This is the upright long side of a steel welding table, and fixtures bolt to it. Measure along from mid-length and down from the working face.

- The top plate is 10 mm thick and 1500 mm long. Its edge has open notches 20.5 mm wide at ±200 and ±650.
- Four cross ribs, up to 8.9 mm thick and reaching 100 mm down, end against the inner face within 0.5 mm of ±200 and ±650. Each has an end tab 20 mm high and 5 mm long, centred 55 mm down.
- The short sides, 10 mm thick, finish flush with the ends at ±750. Each has a key 20 mm high and 5 mm long, 55 mm down.
- Fixture holes: 16.0 to 16.2 mm, 50 mm pitch, first 25 mm from the end, rows 30 and 80 mm down.
- 16 mm tie rods pass at 0 and ±450, 55 mm down, during welding.

Fixture bolts are set to grip 10 mm, as on the top. Table bending puts 24 MPa in the lower edge. We need 1000 a year.

The fixture bolts decide the thickness: 10 mm S355 gives the same grip as the top. Everything else is a flat outline with through cuts, so it is laser cut.

The strip is 1500 x 90 mm and reaches the ribs' lower edge. Four tabs, 20 mm wide and 5 mm high, enter the top plate's notches. Slots of 9 x 20.5 mm take the ribs' end tabs, with room for thick plate. The ends are notched 10.25 mm deep and 20.5 mm high, so the apron slides over the short sides' keys from outside. Tabs and keys stop 5 mm inside the outer face.

Two rows of thirty 16.1 mm holes carry the fixtures, and three more between the rows pass the tie rods. Below the lower row 12 mm of steel remains. Even at three times the nominal stress, a hole edge sees about 72 MPa. The two bottom corners are rounded 2 mm for hands.

The part in CadQuery (millimetres):

```python
"""Long apron. The origin is at mid-length, 55 mm below the working face, and Y points up."""

import cadquery as cq

LENGTH = 1500
DEPTH = 100
PLATE_T = 10  # top plate and aprons
RIB_T = 8
WEB_H = DEPTH - PLATE_T  # aprons and ribs stand under the top plate
PITCH = 50
HOLE_D = 16.1
TAB_W, TAB_L = 20, 5  # tabs end below the outer faces
PLAY = 0.5  # of a tab along its slot, half on each side
RIB_PLAY = 1  # across the rib slots, for rib plate up to 0.9 over size (EN 10029 class A)
EDGE_R = 2  # plate corners that hands meet
LEG_Y = 650
INNER_RIB_Y = 200
RIBS_Y = (-LEG_Y, -INNER_RIB_Y, INNER_RIB_Y, LEG_Y)
BAYS_Y = (-450, 0, 450)
SLOT_L, SLOT_W = TAB_W + PLAY, RIB_T + RIB_PLAY


def tabbed_strip(length, tabs):
    """Plain apron plate, with tabs that go up into the top plate."""
    tab_plates = (
        cq.Workplane("XY")
        .pushPoints([(x, WEB_H / 2) for x in tabs])
        .rect(TAB_W, 2 * TAB_L)
        .extrude(PLATE_T)
    )
    return cq.Workplane("XY").rect(length, WEB_H).extrude(PLATE_T).union(tab_plates)


def apron_openings(plate, length, ribs, bays):
    """Two rows of fixture holes, a tie rod hole at each bay and a slot at each rib."""
    return (
        plate.faces(">Z")
        .workplane(origin=(0, 0, 0))
        .rarray(PITCH, PITCH, length // PITCH, 2)
        .circle(HOLE_D / 2)
        .cutThruAll()
        .pushPoints([(x, 0) for x in bays])
        .circle(HOLE_D / 2)
        .cutThruAll()
        .pushPoints([(x, 0) for x in ribs])
        .rect(SLOT_W, SLOT_L)
        .cutThruAll()
    )


strip = tabbed_strip(LENGTH, RIBS_Y).edges("|Z and <Y").fillet(EDGE_R)
strip = (
    strip.faces(">Z")
    .workplane(origin=(0, 0, 0))
    .pushPoints([(-LENGTH / 2, 0), (LENGTH / 2, 0)])  # notches for the corner keys
    .rect(2 * PLATE_T + PLAY, SLOT_L)
    .cutThruAll()
)
apron = apron_openings(strip, LENGTH, RIBS_Y, BAYS_Y)

result = apron
```
